When the three fingers of a robot hand close, they press the object against a palm. It sits on a tower between them.

Datum: the tower's top face, with the hand's axis as origin.
- Tower: a crosspiece from x = -7.3 to 9.2 and y = -21.8 to 21.8, and a stem 24 mm wide from x = 0 to 26.6, ending in a 12 mm radius. It has an M8 thread at the origin and an M2.5 thread at x = 35.
- Three finger feet, level with this face, have open screw recesses 5 mm across at (±6, 25.5), (±6, -25.5) and (-8, ±6). Cover them.
- The fingers turn on pins 9.5 mm below the face, at y = ±43.5 and x = -26. Closed, they stand upright, and reach 11 mm from their pins toward the middle.
- Objects are pressed on with up to 60 N, and must not be scratched by screws or edges.
- Five a year.

The feet to be covered lie across the hand and the tower runs to one side, so the palm becomes a T, milled from 6061 plate.

The bar is 63 mm long and 22 wide, with round ends. It covers the four recesses near its ends and stops 1 mm short of the closed fingers. The two at x = -8 set its width: they would reach 0.5 mm past the edge of a 20 mm bar and stay open there, while this one covers them with 0.5 mm to spare. The stem follows the tower's outline, and the inner corners have a 1.6 mm radius.

The thickness of 5.5 mm comes from the M8 countersink, which is 4.8 deep. With the head flush, the screw cannot mark an object. The head also takes up most of the bar's width: on the side away from the stem 1.2 mm of flat is left beside the edge chamfer. With a 20 mm bar it would be only 0.2 mm. The M2.5 screw at the stem's end stops the palm from turning. It is away from the middle of the grasp, but a wide object could still touch its head and be scratched if it stood out, as 0.7 mm of it would from a counterbore 1.8 mm deep. This counterbore is therefore 2.7 mm deep, which sinks the 2.5 mm head fully and leaves 2.8 mm of plate under it. The top edges are chamfered by 0.8 mm.

CAD program (CadQuery, mm):

```python
"""Palm. The tower's top face, the brief's datum, lies at z = 102.5 here."""

import cadquery as cq

ROLL_MODULE = 0.7
ROLL_TEETH = 57
PINION_TEETH = 19
PALM_Z, PALM_T, PALM_BAR, PALM_W, PALM_EDGE, TOWER_W = 102.5, 5.5, 63, 22, 0.8, 24
CLEARANCE = {2: 2.4, 2.5: 2.9, 3: 3.4, 4: 4.5, 5: 5.5, 6: 6.6, 8: 8.4}
CAP_HEAD = {2: 3.8, 2.5: 4.5, 3: 5.5, 4: 7, 5: 8.5, 6: 10}

ROLL_CENTRES = ROLL_MODULE * (ROLL_TEETH + PINION_TEETH) / 2
PALM_END_SCREW = (35, 0)

palm_stem = (
    cq.Workplane("XY", origin=(0, 0, PALM_Z))
    .moveTo(0, -TOWER_W / 2)
    .lineTo(ROLL_CENTRES, -TOWER_W / 2)
    .threePointArc((ROLL_CENTRES + TOWER_W / 2, 0), (ROLL_CENTRES, TOWER_W / 2))
    .lineTo(0, TOWER_W / 2)
    .close()
    .extrude(PALM_T)
)

palm = (
    cq.Workplane("XY", origin=(0, 0, PALM_Z))
    .slot2D(PALM_BAR, PALM_W, 90)
    .extrude(PALM_T)
    .union(palm_stem)
)

# inner corners between the bar and the stem
palm = (
    palm.edges("|Z")
    .edges(
        cq.selectors.BoxSelector(
            (PALM_W / 2 - 1, -TOWER_W / 2 - 1, PALM_Z),
            (PALM_W / 2 + 1, TOWER_W / 2 + 1, PALM_Z + PALM_T),
        )
    )
    .fillet(1.6)
)
palm = palm.faces(">Z").edges().chamfer(PALM_EDGE)

palm = (
    palm.faces(">Z")
    .workplane(origin=(0, 0, PALM_Z + PALM_T))
    .pushPoints([(0, 0)])
    .cskHole(CLEARANCE[8], 2.24 * 8, 90)
    .pushPoints([PALM_END_SCREW])
    .cboreHole(CLEARANCE[2.5], CAP_HEAD[2.5] + 0.5, 2.7)
)

result = palm
```
